A hand-turned shaft drives a worm gear through a dog clutch, and this is the half that stays fixed on the driving shaft. Measured from its driving face, the 8 mm shaft ends 0.5 mm behind it and has a flat, 3 mm from the axis, over the last 10.5 mm; a bearing begins 11 mm behind the face. The sliding half, 24 mm across, brings two opposite dogs of 84° each, which reach from 0.3 to 5.3 mm in front of the face and lie outside a 10 mm circle. The driven shaft, also 8 mm, begins 0.5 mm in front of the face and runs between the dogs. It passes 0.1 N m at about 45 turns a minute, must engage by hand, and has to come off for service; 20 a year.

The load is small: 0.1 N m on two dogs at 8.5 mm mean radius is 6 N each. A solid PETG print carries that, and it forms dogs and D-bore in one step.

Two dogs of 84° stand 5 mm high. The gaps between them are 96°, so the other half's dogs enter with 12° to spare. That is lost motion on reversal. Over the other 168° of each half turn the dogs meet end to end, so to engage the clutch, a hand presses the sliding half lightly and turns the driving shaft slowly, by up to 168°, until the dogs drop in.

The bore is 8.2 mm with a matching flat, which carries the torque at under 5 MPa. An M3 set screw in a brass insert bears on that flat 7 mm behind the face and holds the hub along the shaft.

The body is 10.5 mm long, 0.5 mm clear of the bearing. It is 18 mm across at the back and flares at 45° to 24 mm, so it prints dogs up without support.

The model, in FreeCAD:

```python
"""Clutch hub. z = 0 is the face that carries the dogs."""

import FreeCAD as App
import Part
from FreeCAD import Vector

SLIP = 0.2
LEAD_IN = 0.5
INSERT_D = 4
INSERT_L = 4
INSERT_TOP = 5
SHAFT_D = 8
FLAT_R = 3
HUB_D = 18
CLUTCH_D = 24
DOG = 5
DOG_ANGLE = 84
X = Vector(1, 0, 0)
Z = Vector(0, 0, 1)


def d_bore(play, length):
    """An 8 mm shaft with its flat toward +x, grown by play."""
    shaft = Part.makeCylinder((SHAFT_D + play) / 2, length)
    flat = Part.makeBox(SHAFT_D, SHAFT_D, length, Vector(FLAT_R + play / 2, -SHAFT_D / 2, 0))
    return shaft.cut(flat)


def insert_seat(tip, way, top=INSERT_TOP):
    """The hole for a heat-set M3 insert and its set screw, whose tip bears at tip and whose head lies toward way."""
    seat = Part.makeCylinder(INSERT_D / 2, 3 * INSERT_L, tip + way * (top - INSERT_L), way)
    screw = Part.makeCylinder(1.6, top, tip - way, way)
    return seat.fuse(screw)


def lead_in(diameter):
    """The chamfer at the mouth of a bore that runs along +z."""
    return Part.makeCone(diameter / 2 + LEAD_IN, diameter / 2 - LEAD_IN, 2 * LEAD_IN)


def dogs(start):
    """Two dogs, each DOG_ANGLE wide."""
    sector = Part.makeCylinder(CLUTCH_D / 2, DOG, Vector(0, 0, 0), Z, DOG_ANGLE)
    dog = sector.cut(Part.makeCylinder(SHAFT_D / 2 + 1, DOG))
    return [dog.rotated(Vector(0, 0, 0), Z, a) for a in (start, start + 180)]


hub = Part.makeCylinder(HUB_D / 2, 6, Vector(0, 0, -10.5))
hub = hub.multiFuse([
    Part.makeCone(HUB_D / 2, CLUTCH_D / 2, 3, Vector(0, 0, -4.5)),
    Part.makeCylinder(CLUTCH_D / 2, 1.5, Vector(0, 0, -1.5)),
])
hub = hub.cut(d_bore(SLIP, 10.5).translated(Vector(0, 0, -10.5)))
hub = hub.cut(lead_in(SHAFT_D + SLIP).translated(Vector(0, 0, -10.5)))
hub = hub.cut(insert_seat(Vector(FLAT_R, 0, -7), X))
hub = hub.multiFuse(dogs(0))

result = hub
Part.show(result)
```
